Landing foot for a small quadcopter. It also shuts a motor into its tubular mount. Heights are from the floor, on the motor's axis.

- Mount: lower end at 5.2 mm, 9.15 mm across there and 9.25 mm at 10 mm up.
- Two barbs on opposite sides of the mount, 1.6 mm wide and 10.3 mm across their tips, with square upper faces at 7.25 mm.
- Motor: 7 mm across, lower end at 3.5 mm. It must not be pressed upward.
- Two 0.6 mm leads leave the motor's underside, then turn out sideways, square to the line through the barbs.
- Cooling air leaves downward.
- Another part surrounds the mount from 10 mm up.
- Load: 5 N upward in a hard landing.
- Quantity: 400,000 a year.

The landing load should pass into the mount and miss the motor. A shoulder at 5.2 mm bears on the mount's end, while the ledge under the motor stays 0.4 mm clear of it.

Polypropylene suits a snap that must flex. Four slits, 2 mm wide at the top, divide the lower part into prongs that grip the mount with 0.04 mm of interference on the radius. Two slits catch the barbs, with 0.25 mm of play above them; a third lets the leads out. All four, with the 5.6 mm hole in the ledge, let air through.

Above the slits a closed ring, 9.6 mm inside, is loose on the mount. It can go oval as it passes the barbs, where a tight ring would have to stretch.

The piece ends at 9.6 mm, below its neighbour. The outside tapers by 2 degrees, so it leaves the injection mould easily.

CAD program (CadQuery, mm):

```python
"""Foot."""

import math
import cadquery as cq

WALL = 1
DRAFT = 1
SEAT_DRAFT = 0.6
PRESS = 0.04
MOTOR_D = 7
MOTOR_Z = 3.5
POD_D = 9.4
POD_Z = 5.2
SLIT_W = 2
SLEEVE_D = 11.4
FOOT_H, FOOT_SLIT_TOP = 9.6, 7.5
FOOT_RING_D = 9.6  # loose on the pod, so that the ring goes oval over the barbs without stretching
LEDGE_D, LEDGE_T, LEDGE_Z = 5.6, 1, MOTOR_Z - 0.4  # clear of the longest motor
DECK_Z = 17


def tan(angle):
    return math.tan(math.radians(angle))


def pod_radius(z):
    return POD_D / 2 - abs(z - DECK_Z) * tan(SEAT_DRAFT)


def turned(profile):
    """A solid of revolution about z, from (radius, z) corners."""
    return cq.Workplane("XZ").polyline(profile).close().revolve(360, (0, 0, 0), (0, 1, 0))


def foot_bore():
    """Its shoulder bears on the pod's end and its prongs grip the pod; the ring above them is loose."""
    grip = lambda z: pod_radius(z) - PRESS
    return [(MOTOR_D / 2 + 0.05, LEDGE_Z), (MOTOR_D / 2 + 0.07, POD_Z - 0.4), (MOTOR_D / 2 + 0.3, POD_Z), (grip(POD_Z), POD_Z),
            (grip(FOOT_SLIT_TOP - 1), FOOT_SLIT_TOP - 1), (FOOT_RING_D / 2, FOOT_SLIT_TOP - 0.4), (FOOT_RING_D / 2 + 0.03, FOOT_H - 0.3), (FOOT_RING_D / 2 + 0.2, FOOT_H)]


outer = SLEEVE_D / 2 - FOOT_H * tan(2 * DRAFT)
toe = outer - WALL - 0.2
foot = turned([(toe + 0.1, 0), (outer - 0.3, 0), (outer, 0.4), (SLEEVE_D / 2, FOOT_H), *foot_bore()[::-1], (LEDGE_D / 2, LEDGE_Z),
               (LEDGE_D / 2, LEDGE_Z - LEDGE_T), (toe, LEDGE_Z - LEDGE_T)])

top = SLIT_W / 2
bottom = top + FOOT_SLIT_TOP * tan(2 * DRAFT)
for plane in ("XZ", "YZ"):
    slit = (
        cq.Workplane(plane)
        .polyline([(-bottom, 0), (bottom, 0), (top, FOOT_SLIT_TOP), (-top, FOOT_SLIT_TOP)])
        .close()
        .extrude(SLEEVE_D, both=True)
    )
    foot = foot.cut(slit)

result = foot
```
